This frame closes either end of a pool cleaner's shell, in chlorinated water. One design for both ends, 60,000 a year. Datum: machine's middle, on the floor; x outward, y along, z up, mm.
- Shell end: x 114, wall 3.1, corners (y,z) ±73,273; ±132,177; ±132,101; ±100,90; ±100,26; radii 42, 29, 18, 7.
- Cover: 4.2 screws from inside, bosses at (y,z,x) 0,40,176; ±76,46,174; ±97,118,168; ±62,188,160.
- Idler bearings 25x37x7: ±55,101,168; 160 N each.
- Pulley bearing 20x32x7: 0,114,151; behind it a 28 mm motor-box spigot at the drive end, a 32 x 0.5 blanking disc at the cord end.
- Motor box, 3.4 kg: 4.2 screws, x 124, y ±47, top z 220.
- Handle-lock slide: 80 wide, x 154.3-161, z 183-219, drops 7; 7 mm springs, y ±24, seat z 160.
- Cord grommet, a blind one at the drive end: 12 mm hole, 3 mm wall, z 171.
- Lid's wire loop: 2 mm, y ±6.5, z 72; screw z 60.
- Bottom lid: its foam seals on the frame's bottom face, z 24, and reaches to x 155.5, y ±99.
- Filter cartridge: half-length 144 at its foot, z 24, less 0.55° of draft going up; top z 186.

Nearly every interface faces along x, so I mould the frame in ABS and pull it that way. One slide from below forms the bottom face and the motor box's brackets. The wall is 3 mm, as the grommet needs.

A rim overlaps the shell's end by 1.5 mm, and the shell butts on a shoulder inside it, ready for bonding. Seven hollow towers reach out to the cover's bosses, so short screws do.

The idler posts are 24.9 mm across for a slip fit in the 25 mm bearings, and hollow, so they don't sink. At 160 N and a lever of 17.5 mm, a post's root sees about 2 MPa even without help from the cover. Cross ribs behind each idler stop it from walking off its bearing.

The pulley's bearing seat and the spigot's 28.2 mm socket share one axis. Ribs guide the lock slide and stop it at both ends of its 7 mm. Ramped ribs inside centre the cartridge as it rises, with 0.6 mm of play at each end.

CAD program (FreeCAD, mm):

```python
"""Side frame."""

import FreeCAD as App
import Part
from FreeCAD import Vector
from math import acos, radians, sin, tan

DRAFT = 1  # degrees, on moulded walls
LOW_DRAFT = 0.6  # on ribs, bores and deep cores
WALL = 3
PULLEY_Z = 114
IDLER_Y = 55
IDLER_Z = 101
IDLER_WEB = 2.4
TOP_Z, FLOOR_Z = 273, 24
SKIRT_Y = 100  # lower wall
SHELL_OUTLINE = [(73, TOP_Z, 42), (132, 177, 29), (132, 101, 18), (SKIRT_Y, 90, 7), (SKIRT_Y, 0, 0)]
PLATE_OUTLINE = [(52, 250, 30), (114, 164, 29), (114, 101, 10), (SKIRT_Y - 1, 96, 7), (SKIRT_Y - 1, 0, 0)]
RIM_X, RIM_W, RIM_H = 112.5, 4.5, 6  # blue band: inner edge, width, height over the shell
SHELL_X = 114
PLATE_X = 151  # inner face of a side frame
PLATE_OUT = PLATE_X + WALL
CORD_Z = 172
GROMMET_Z = CORD_Z - 1
GROMMET_HOLE = 12
LOCK_TRAVEL = 7
LOCK_Y, LOCK_Z = 40, (183, 219)
SPRING_Y = 24
SPRING_Z = 160
SPRING_D = 7
COVER_SCREWS = [(0, 40, 176), (76, 46, 174), (97, 118, 168), (62, 188, 160)]
IDLER_BEARING, IDLER_BEARING_X = (25, 37, 7), 168
PULLEY_BEARING = (20, 32, 7)
LIP_X = (148, PLATE_X - 0.7)
SNOUT_D = 28
SLIP = 0.1
BOX_Z = (88, 216)
BOX_LID_T = 4
BOX_TOP = BOX_Z[1] + BOX_LID_T
MOUNT_X, MOUNT_Y = 124, 47
CART_X = 144
CART_TOP = 186
CART_DRAFT = 0.55
GUIDE_Y, GUIDE_Z, GUIDE_PLAY = 84.6, (30, 62), 0.6  # the frames' ribs that guide the cartridge, and their ramps
KEEPER_Y = 6.5
KEEPER_Z = (13.3, 72)
KEEPER_WIRE = 2
KEEPER_BEND = 2.5
KEEPER_SCREW_Z = 60
PILOT = {2.9: 2.4, 3.5: 2.9, 4.2: 3.4}  # cored holes for thread-forming screws


def both(points):
    """Points (y, z) and their mirror images."""
    return [(s * y, z) for y, z in points for s in ((-1, 1) if y else (1,))]


def across(x):
    """A plane square to x: its axes are y and z."""
    return App.Placement(Vector(x, 0, 0), App.Rotation(Vector(1, 1, 1), 120))


def level(z):
    return App.Placement(Vector(0, 0, z), App.Rotation())


def facing(y):
    """A plane square to y, looking to -y: its axes are x and z."""
    return App.Placement(Vector(0, y, 0), App.Rotation(Vector(1, 0, 0), 90))


def rounded(plane, corners):
    """A flat face on the plane through corners (u, v, radius)."""
    points, ends, edges = [plane.multVec(Vector(u, v, 0)) for u, v, _ in corners], [], []
    for k, (point, (_, _, radius)) in enumerate(zip(points, corners)):
        back = (points[k - 1] - point).normalize()
        on = (points[(k + 1) % len(points)] - point).normalize()
        half = acos(max(-1, min(1, back.dot(on)))) / 2
        reach = radius / tan(half)
        middle = point + (back + on).normalize() * (radius * (1 / sin(half) - 1)) if radius else None
        ends.append((point + back * reach, middle, point + on * reach))
    for (first, middle, last), after in zip(ends, ends[1:] + ends[:1]):
        if middle is not None:
            edges.append(Part.Arc(first, middle, last).toShape())
        edges.append(Part.LineSegment(last, after[0]).toShape())
    return Part.Face(Part.Wire(edges))


def outline(plane, half, out=0.0):
    """The whole side view of an outline on the plane, grown by out."""
    whole = rounded(level(0), half[::-1] + [(-y, z, r) for y, z, r in half])
    if out:
        whole = whole.makeOffset2D(out, join=2)
    return whole.transformed(plane.toMatrix())


def turned(points, y, z):
    """A solid of revolution about the parallel to x through (y, z): points are (radius, x)."""
    profile = [Vector(x, y + r, z) for r, x in points]
    return Part.Face(Part.makePolygon(profile + profile[:1])).revolve(Vector(0, y, z), Vector(1, 0, 0), 360)


def lean(height, angle=LOW_DRAFT):
    """What a drafted wall gives way over its height."""
    return abs(height) * tan(radians(angle))


def posts(plane, places, d, height, angle=LOW_DRAFT):
    """Round bosses or cored holes, d across on the plane and narrowing away from it; a negative angle widens them."""
    axis = plane.Rotation.multVec(Vector(0, 0, 1 if height > 0 else -1))
    starts = [plane.multVec(Vector(u, v, 0)) for u, v in places]
    if angle:
        return [Part.makeCone(d / 2, d / 2 - lean(height, angle), abs(height), start, axis) for start in starts]
    return [Part.makeCylinder(d / 2, abs(height), start, axis) for start in starts]


def pilots(plane, places, screw, depth):
    """Cored holes for thread-forming screws; they have their size 5 below the mouth."""
    return posts(plane, places, PILOT[screw] + 2 * lean(5), depth)


def tapered(plane, u0, u1, v0, v1, height, angle=LOW_DRAFT, radius=0):
    """A block that stands on the plane and narrows away from it; radius rounds its upright corners."""
    (u0, u1), (v0, v1), ends = sorted((u0, u1)), sorted((v0, v1)), []
    for e, h in ((0, 0), (lean(height, angle), height)):
        r = max(radius - e, 0.3) if radius else 0
        ends.append(rounded(plane * level(h), [(u0 + e, v0 + e, r), (u1 - e, v0 + e, r), (u1 - e, v1 - e, r), (u0 + e, v1 - e, r)]))
    return between(*ends)


def ribs(plane, boxes, height):
    """Drafted ribs, blocks or pockets (u0, u1, v0, v1) that stand on the plane."""
    return [tapered(plane, *box, height) for box in boxes]


def sided(boxes):
    """Boxes (u0, u1, v0, v1) and their mirror images in u."""
    return [(s * u0, s * u1, v0, v1) for u0, u1, v0, v1 in boxes for s in (1, -1)]


def between(*sections):
    """A ruled solid through flat faces."""
    return Part.makeLoft([face.Wires[0] for face in sections], True, True)


def make_side_frame():
    wall = across(PLATE_OUT)
    frame = between(outline(across(RIM_X + RIM_W - 1), SHELL_OUTLINE), outline(wall, PLATE_OUTLINE))
    frame = frame.fuse(between(outline(across(RIM_X), SHELL_OUTLINE, RIM_H), outline(across(RIM_X + RIM_W), SHELL_OUTLINE, RIM_H - 0.1)))
    edge = SKIRT_Y + RIM_H - 0.2
    flange = between(*[rounded(across(x), [(-edge, FLOOR_Z - 1, 0), (edge, FLOOR_Z - 1, 0), (edge, z, 0), (-edge, z, 0)])
                       for x, z in ((RIM_X + 1, FLOOR_Z + 3.2), (PLATE_OUT + 3, FLOOR_Z + 2.6))])
    frame = frame.fuse(flange.common(tapered(level(FLOOR_Z), 0, PLATE_OUT + 3, -SKIRT_Y - RIM_H + 0.3, SKIRT_Y + RIM_H - 0.3, 5, 2, 8)))  # bottom flange
    frame = frame.cut(between(outline(across(SHELL_X), SHELL_OUTLINE, -2.4), outline(across(PLATE_X), PLATE_OUTLINE, -WALL)))
    frame = frame.cut(outline(across(SHELL_X), SHELL_OUTLINE, 0.1).extrude(Vector(-3, 0, 0)))  # socket for the shell's end
    frame = frame.cut(Part.makeBox(800, 800, FLOOR_Z + 20, Vector(-400, -400, -20)))
    frame = frame.removeSplitter()

    for y, z, x in COVER_SCREWS:  # towers that sink the cover's screws
        frame = frame.fuse(posts(wall, both([(y, z)]), 17, x - PLATE_OUT, DRAFT))
        frame = frame.cut(posts(across(PLATE_X), both([(y, z)]), 11.6, x - PLATE_OUT, DRAFT))
        frame = frame.cut(posts(across(x), both([(y, z)]), 4.6, -WALL, 0))

    r, seat = IDLER_BEARING[0] / 2 - SLIP / 2, IDLER_BEARING_X
    frame = frame.fuse(ribs(wall, sided([
        (IDLER_Y - 1, IDLER_Y + 1, IDLER_Z - 20, IDLER_Z + 20),
        (IDLER_Y - 20, IDLER_Y + 20, IDLER_Z - 1, IDLER_Z + 1),
    ]), seat - IDLER_WEB - 0.5 - PLATE_OUT))  # keep the idlers on their bearings
    post = [(0, PLATE_OUT), (r + 2.1, PLATE_OUT), (r + 1.9, seat), (r, seat), (r, seat + 7), (r - 0.1, seat + 11), (r - 0.9, seat + 12), (0, seat + 12)]
    core = [(0, PLATE_X), (r - 0.8, PLATE_X), (r - 1, seat - 3), (r - 2.8, seat - 2), (r - 3, seat + 9.5), (0, seat + 9.5)]
    frame = frame.fuse([turned(post, y, z) for y, z in both([(IDLER_Y, IDLER_Z)])])  # idler posts
    frame = frame.cut([turned(core, y, z) for y, z in both([(IDLER_Y, IDLER_Z)])])

    # seat of the pulley's inner bearing
    r, end = PULLEY_BEARING[1] / 2 + SLIP / 2, PLATE_X + PULLEY_BEARING[2]
    (mouth, floor), socket = LIP_X, SNOUT_D / 2 + 0.1
    frame = frame.fuse(turned([(0, mouth), (r + 2.2, mouth), (r + 2.3, PLATE_X + 1), (r + 2.2, end), (0, end)], 0, PULLEY_Z))
    frame = frame.cut(turned([(0, mouth), (socket + 0.6, mouth), (socket, mouth + 0.6), (socket, floor), (r, floor), (r, end - 0.5), (r + 0.5, end), (0, end)], 0, PULLEY_Z))

    low, high = LOCK_Z[0] - LOCK_TRAVEL, LOCK_Z[1]
    frame = frame.fuse(ribs(wall, sided([
        (LOCK_Y + 0.3, LOCK_Y + 2.5, low - 2.2, high + 2.2),
        (LOCK_Y - 7, LOCK_Y + 1, high + 0.02, high + 2.2),
        (LOCK_Y - 7, LOCK_Y + 1, low - 2.2, low - 0.02),
    ]), 7))  # guides and stops of the lock slide
    gap = SPRING_D / 2 + 0.3
    frame = frame.fuse(ribs(wall, sided([
        (SPRING_Y - gap - 2, SPRING_Y + gap + 2, SPRING_Z - 2.4, SPRING_Z),
        (SPRING_Y - gap - 2, SPRING_Y - gap, SPRING_Z - 1, SPRING_Z + 8),
        (SPRING_Y + gap, SPRING_Y + gap + 2, SPRING_Z - 1, SPRING_Z + 8),
    ]), 9))  # spring seats
    frame = frame.cut(posts(wall, [(0, GROMMET_Z)], GROMMET_HOLE, -WALL, 0))

    frame = frame.fuse(posts(wall, [(0, KEEPER_SCREW_Z)], 8, 9))
    frame = frame.cut(pilots(across(PLATE_X), [(0, KEEPER_SCREW_Z)], 3.5, 12))
    sill, bend = KEEPER_Z[1] - KEEPER_WIRE / 2, KEEPER_BEND - KEEPER_WIRE / 2  # the keeper's hooks lie on the sills of these holes
    eye = [(PLATE_X, sill - bend), (PLATE_X + bend, sill), (PLATE_OUT, sill), (PLATE_OUT, sill + KEEPER_WIRE + 0.4), (PLATE_X, sill + KEEPER_WIRE + 0.4)]
    half = KEEPER_WIRE / 2 + 0.3
    for y in (KEEPER_Y, -KEEPER_Y):
        profile = Part.makePolygon([Vector(x, y - half, z) for x, z in eye + eye[:1]])
        frame = frame.cut(Part.Face(profile).extrude(Vector(0, 2 * half, 0)))

    frame = frame.fuse(ribs(across(PLATE_X), sided([(72, 86, CART_TOP, CART_TOP + 2.6), (78, 80.2, CART_TOP + 1, CART_TOP + 12)]), -15))  # the cartridge bears on these
    foot, knee = GUIDE_Z
    ramp = [(PLATE_X + 1, foot, 0), (PLATE_X, foot, 0),
            *[(CART_X + GUIDE_PLAY - lean(z - FLOOR_Z, CART_DRAFT), z, r) for z, r in ((knee, 20), (CART_TOP + 2, 0))],
            (PLATE_X + 1, CART_TOP + 2, 0)]
    for y in (GUIDE_Y, -GUIDE_Y):  # and these centre it on its way in
        guide = tapered(across(PLATE_X), y - 1.1, y + 1.1, foot - 1, CART_TOP + 1, -10)
        frame = frame.fuse(guide.common(rounded(facing(y - 3), ramp).extrude(Vector(0, 6, 0))))

    for y in (MOUNT_Y, -MOUNT_Y):  # brackets of the motor box
        frame = frame.fuse(between(*[rounded(across(x), [(y - w, BOX_TOP, 0), (y + w, BOX_TOP, 0), (y + w, BOX_TOP + h, 1), (y - w, BOX_TOP + h, 1)])
                                     for x, w, h in ((MOUNT_X - 4.6, 4.6, 17.8), (PLATE_X + 1, 5, 18.3))]))
        frame = frame.cut(ribs(wall, [(y - 2.7, y + 2.7, BOX_TOP + 2.4, BOX_TOP + 15.8)], MOUNT_X + 4.6 - PLATE_OUT))
        frame = frame.cut(pilots(level(BOX_TOP), [(MOUNT_X, y)], 4.2, 15.4))
    return frame.removeSplitter()


result = make_side_frame()
Part.show(result)
```
